This plate carries both drives of a 75 kg cart and comes off downwards with them. Datum: midway between the drive wheels, x right, y rear; your top face is 33 mm above the ground.

- The shell's floor lies on top, with M5 threads at x ±214, y -76 and -130, and at x ±126, y -95 and 41. Locating tabs of 6 x 1.5 mm come down at x ±138, y ±41.
- Four pivot lugs, 3 mm thick with tabs 16 mm long, stand at x ±156.15 and ±197.85, y -85. Each pair carries 330 N, pushing up.
- Drive wheels, 125 mm across, fill x 169 to 201 about y 0.
- The gearmotors, 56 mm across, lie along y 0 with their axis 29.5 mm above your top face, and sink 3 mm in use. Shield them from below.
- Rocking beams land on you at x ±162, y -137 to -122 and 34 to 48.
- Front castors sweep 48 mm about x ±165, y -200.

Stay within 446 mm width and at least 18 mm off the ground. 300 a year.

The pivots' load pushes the plate up against the shell's floor, so the screws mainly hold it on. I take 3 mm S235, laser cut and folded. If a wing had to span the 88 mm between its screws alone, 330 N, shared evenly by its two lugs, would bend it with about 4.2 N m. Across the lug's slot some 60 mm of width is left, which gives 4,200 / 90 = 47 MPa.

A sinking gearbox would reach 1.5 mm below the top face, so an 8 mm deep trough with 30 degree sides runs across under the motors. It stays 22 mm off the ground and shields them.

The outline follows the moving parts. Two wings reach forward to y -142, 10 mm short of the castors' sweep, and carry lugs and front stops. Beside the wheels the plate ends at x 166, 3 mm from their inner faces. The waist reaches y 50, so the rear stops land on it.

Round 6.6 mm holes take the locating tabs, and the lugs stand in slots with 0.2 mm of play.

The model, in FreeCAD:

```python
"""Chassis. Its two wings carry the pivots, and it comes off from below with both drives. Its trough shields the motors. x and y are the brief's; z = 0 is the underside of the flat sheet, 3 mm below the top face."""

import math
import FreeCAD as App
import Part
from FreeCAD import Vector

TAB_PLAY = 0.2  # between a laser-cut tab and its slot
CLEAR = {3: 3.4, 4: 4.5, 5: 5.5, 6: 6.6}
CHASSIS_WIDE, CHASSIS_WAIST, CHASSIS_SHEET = 443, 100, 3
WING_X, WING_Y = 115, -142  # the inner and the front edge of each wing
TROUGH_WIDE, TROUGH_DEEP, TROUGH_SLOPE = 24, 8, 30
WHEEL_BAY = 132
CHASSIS_SCREWS = [(s * x, y) for s in (-1, 1) for x, y in ((214, -76), (214, -130), (126, -95), (126, 41))]
TRACK = 370
WHEEL_WIDE = 32
SHOULDER = 9
MOTOR_X = TRACK / 2 - WHEEL_WIDE / 2 - SHOULDER
PIVOT_Y = -85
TUBE_LONG = 36
TUBE_PROUD = 1
BUSH_WALL = 1
END_PLAY = 0.4
LUG_TAB = (16, 2.5)
FORK_PLAY = 0.3  # each pair of lugs is welded on a spacer so much longer than the sleeve; the bolt draws them shut at 12 N m
TUBE_X = MOTOR_X - TUBE_PROUD  # its inner end
PIVOT_X = TUBE_X + TUBE_LONG / 2
SLEEVE_LONG = TUBE_LONG + 2 * BUSH_WALL + END_PLAY
FORK_WIDE = SLEEVE_LONG + FORK_PLAY + 2 * CHASSIS_SHEET  # over both lugs
DRIVE_PLAY = 3  # round the drives
WHEEL_WALL_X = 138
FOOT_TAB_Y = 41
FOOT_TAB_HOLE = 6.6
SIDES = (-1, 1)
LUGS = [(s * PIVOT_X + k * (FORK_WIDE - CHASSIS_SHEET) / 2, PIVOT_Y) for s in SIDES for k in SIDES]
FOOT_TABS = [(s * WHEEL_WALL_X, e * FOOT_TAB_Y) for s in SIDES for e in SIDES]


def rounded(corners):
    """Face of a closed outline, from its corners and the radius at each."""
    edges, ends = [], []
    for i, (p, radius) in enumerate(corners):
        if radius == 0:
            ends.append((p, p, None))
            continue
        u = (corners[i - 1][0] - p).normalize()
        v = (corners[(i + 1) % len(corners)][0] - p).normalize()
        half = u.getAngle(v) / 2
        reach = radius / math.tan(half)
        middle = p + (u + v).normalize() * (radius / math.sin(half) - radius)
        ends.append((p + u * reach, p + v * reach, middle))
    for i, (start, end, middle) in enumerate(ends):
        edges.append(Part.LineSegment(ends[i - 1][1], start).toShape())
        if middle is not None:
            edges.append(Part.Arc(start, middle, end).toShape())
    return Part.Face(Part.Wire(edges))


t = CHASSIS_SHEET
back = CHASSIS_WAIST / 2
foot, side, bay = TROUGH_WIDE / 2, CHASSIS_WIDE / 2, MOTOR_X + SHOULDER - DRIVE_PLAY
brim = foot + TROUGH_DEEP / math.tan(math.radians(TROUGH_SLOPE))
shift = t / 2 * math.tan(math.radians(TROUGH_SLOPE / 2))  # of a bend's corners from the middle line

# Section of the folded sheet: y, z and bend radius, along the top and back along the underside
section = [
    (WING_Y, t, 0),
    (-brim + shift, t, 2 * t),
    (-foot + shift, t - TROUGH_DEEP, t),
    (foot - shift, t - TROUGH_DEEP, t),
    (brim - shift, t, 2 * t),
    (back, t, 0),
    (back, 0, 0),
    (brim + shift, 0, t),
    (foot + shift, -TROUGH_DEEP, 2 * t),
    (-foot - shift, -TROUGH_DEEP, 2 * t),
    (-brim - shift, 0, t),
    (WING_Y, 0, 0),
]
sheet = rounded([(Vector(-side, y, z), r) for y, z, r in section]).extrude(Vector(2 * side, 0, 0))

half = [(WING_X, -back), (WING_X, WING_Y), (side, WING_Y), (side, -WHEEL_BAY / 2), (bay, -WHEEL_BAY / 2), (bay, back)]
outline = half + [(-x, y) for x, y in reversed(half)]
bottom, high = -2 * TROUGH_DEEP, 4 * TROUGH_DEEP
blank = rounded([(Vector(x, y, bottom), 3) for x, y in outline]).extrude(Vector(0, 0, high))

holes = [Part.makeCylinder(CLEAR[5] / 2, high, Vector(x, y, bottom)) for x, y in CHASSIS_SCREWS]
holes += [Part.makeCylinder(FOOT_TAB_HOLE / 2, high, Vector(x, y, bottom)) for x, y in FOOT_TABS]
slot_wide, slot_long = t + TAB_PLAY, LUG_TAB[0] + TAB_PLAY
holes += [Part.makeBox(slot_wide, slot_long, high, Vector(x - slot_wide / 2, y - slot_long / 2, bottom)) for x, y in LUGS]

result = sheet.common(blank).cut(holes).removeSplitter()
Part.show(result)
```
